- Holds a servo motor behind a robot's elbow and lets its belt be tightened. 800 a year.
- Datum: the driven shaft, on the housing's flat rear face; y to the left, z up.
- Motor: centred at (60, 0), in front of the plate. Pilot 50 mm across and 3 high; four M4 screws on a 70 mm circle, which reach 4 mm past its flange.
- Housing: M5 threads at y 40 and 64, z −39 and 57, above and below an opening from z −33 to 51.
- Beside it: a fixed bearing plate that ends at y 25.
- Cover screws at (91, −42) and (91, 60); keep 10 mm clear round each.
- Belt: toothed, 60 mm between centres. Peak motor torque 3.8 N m on a 22.3 mm pitch radius.
- Under a cover, in light dust.

The belt pulls with 3.8 / 0.0223 = 170 N, so a flat 5 mm plate is enough. Steel is chosen because the motor's M4 screws find only 4 mm of thread, one diameter. The plate is laser-cut, tapped and zinc plated.

Four slots, 5.5 mm wide, let it slide 4 mm along y. The belt is slipped on with the motor slid in and then tightened, with no idler. The plate starts at y 29, which leaves a 4 mm gap to the bearing plate for a lever.

The motor's pilot passes a hole of 50.7 mm. An ear reaches out to y 92 round the motor's outer screws. Above and below it the plate steps back to y 75, clear of the cover's screws.

CAD program (build123d, mm):

```python
"""Roll motor plate. Here x runs to the left and y up, with the driven shaft at (0, 135); the face at z = 5 lies on the housing and carries the motor."""

import math
from collections import namedtuple
from build123d import *

ELBOW_Z = 135
HOUSE_X = (-60, 90)
HOUSE_Z = (84, 204)
J4_MOTOR_Y = 60
J4_SLIDE_T = 5
Motor = namedtuple("Motor", "frame corner pilot pilot_h pcd screw shaft shaft_l key tip flange stator brake encoder")
MOTOR_400 = Motor(60, 80, 50, 3, 70, 4, 14, 30, 5, 0, 8, 78, 32, 25)
METRIC = {3: (0.5, 3.4, 5.5, 2.5), 4: (0.7, 4.5, 7, 3), 5: (0.8, 5.5, 8.5, 4), 6: (1, 6.6, 10, 5), 8: (1.25, 9, 13, 6), 10: (1.5, 11, 16, 8), 12: (1.75, 13.5, 18, 10)}
TAP_DRILL = {3: 2.5, 4: 3.3, 5: 4.2, 6: 5, 8: 6.8, 10: 8.5, 12: 10.2}
X, Y, Z = Vector(1, 0, 0), Vector(0, 1, 0), Vector(0, 0, 1)
Holes = namedtuple("Holes", "points out d depth core", defaults=[0])


def face(origin, out):
    """The plane at origin that looks along out."""
    return Plane(origin, x_dir=X if abs(out.X) < 0.01 else Y if abs(out.Y) < 0.01 else Z, z_dir=out)


def ring(centre, out, pcd, count, start=None):
    """A bolt circle, by default half a step off the plane's x."""
    start = 180 / count if start is None else start
    return [face(centre, out).from_local_coords(Vector(pcd / 2, 0, 0).rotate(Axis.Z, start + k * 360 / count)) for k in range(count)]


def tapped(points, out, m, depth, through=False):
    return Holes([Vector(p) for p in points], out, m, depth, depth if through else depth + 3 * METRIC[m][0])


def turned(outside, inside=(), at=Plane.XY, mode=Mode.ADD, blends=()):
    """Revolves the section between two outlines (radius, height); blends: (corner of the outside, radius)."""
    inside = inside or [(0, outside[0][1]), (0, outside[-1][1])]
    with BuildSketch(Plane(at.origin, at.x_dir, -at.y_dir)) as section:
        Polygon(*outside, *inside[::-1], align=None)
        for k, radius in blends:
            fillet(section.vertices().sort_by_distance((*outside[k], 0))[0], radius)
    return revolve(section.sketch.faces(), Axis(at.origin, at.z_dir), mode=mode)


def outline(*corners):
    """A polygon; a corner's third number is its radius."""
    with BuildSketch() as sketch:
        Polygon(*[c[:2] for c in corners], align=None)
        for c in corners:
            if len(c) > 2 and c[2]:
                fillet(sketch.vertices().sort_by_distance((*c[:2], 0))[0], c[2])
    return sketch.sketch


def prism(sketch, along, start, end, draft=0, edge=0, mode=Mode.ADD):
    """Extrudes a sketch of (x, y) along Z, of (x, z) along Y or of (y, z) along X, and rounds its far edge."""
    plane = Plane.XY.offset(start) if along == Z else Plane.XZ.offset(-start) if along == Y else Plane.YZ.offset(start)
    way = along * math.copysign(1, end - start)
    with BuildPart(mode=Mode.PRIVATE) as body:
        for section in (sketch if plane.z_dir.dot(way) > 0 else sketch.mirror(Plane.XZ)).faces():
            extrude(section if section.normal_at().Z > 0 else -section, abs(end - start), dir=Z, taper=draft)
        if edge:
            fillet(body.edges().group_by(Axis.Z)[-1], edge)
    return add(Plane(plane.origin, plane.x_dir, way) * body.part, mode=mode)


def drill(*patterns):
    cutters = []
    for holes in patterns:
        core = [(TAP_DRILL[holes.d] / 2, holes.depth), (TAP_DRILL[holes.d] / 2, holes.core)] if holes.core > holes.depth else []
        with BuildPart(mode=Mode.PRIVATE) as hole:
            turned([(holes.d / 2, 0), (holes.d / 2, holes.depth), *core])
        cutters += [face(p, -holes.out).location * hole.part for p in holes.points]
    add(cutters, mode=Mode.SUBTRACT)


REAR_LANDS = (HOUSE_Z[0] + 12, HOUSE_Z[1] - 12)
J4_SLIDE_TAPS = tapped([(HOUSE_X[0], y, z) for y in (40, 64) for z in REAR_LANDS], -X, 5, 12)


def plate(flat, thickness, *patterns):
    with BuildPart() as piece:
        prism(flat, Z, 0, thickness)
        if patterns:
            drill(*patterns)
    return piece.part


J4_MOTOR_TAPS = tapped(ring((J4_MOTOR_Y, ELBOW_Z, J4_SLIDE_T), Z, MOTOR_400.pcd, 4), Z, MOTOR_400.screw, J4_SLIDE_T, through=True)
TAKE_UP = 4  # slide of a motor that tightens its belt
PLATE_Z = (HOUSE_Z[0] + 6.5, HOUSE_Z[1] - 6.5)


def roll_plate_outline():
    low, high = PLATE_Z
    with BuildSketch() as flat:
        add(outline((29, low, 4), (75, low, 4), (75, 104, 5), (92, 104, 3), (92, 167, 4), (75, 175, 8), (75, high, 4), (29, high, 4)))
        with Locations((J4_MOTOR_Y, ELBOW_Z)):
            Circle(MOTOR_400.pilot / 2 + 0.35, mode=Mode.SUBTRACT)
        with Locations(*[(p.Y, p.Z) for p in J4_SLIDE_TAPS.points]):
            SlotCenterToCenter(TAKE_UP, METRIC[5][1], mode=Mode.SUBTRACT)
    return flat.sketch


result = plate(roll_plate_outline(), J4_SLIDE_T, J4_MOTOR_TAPS)
```
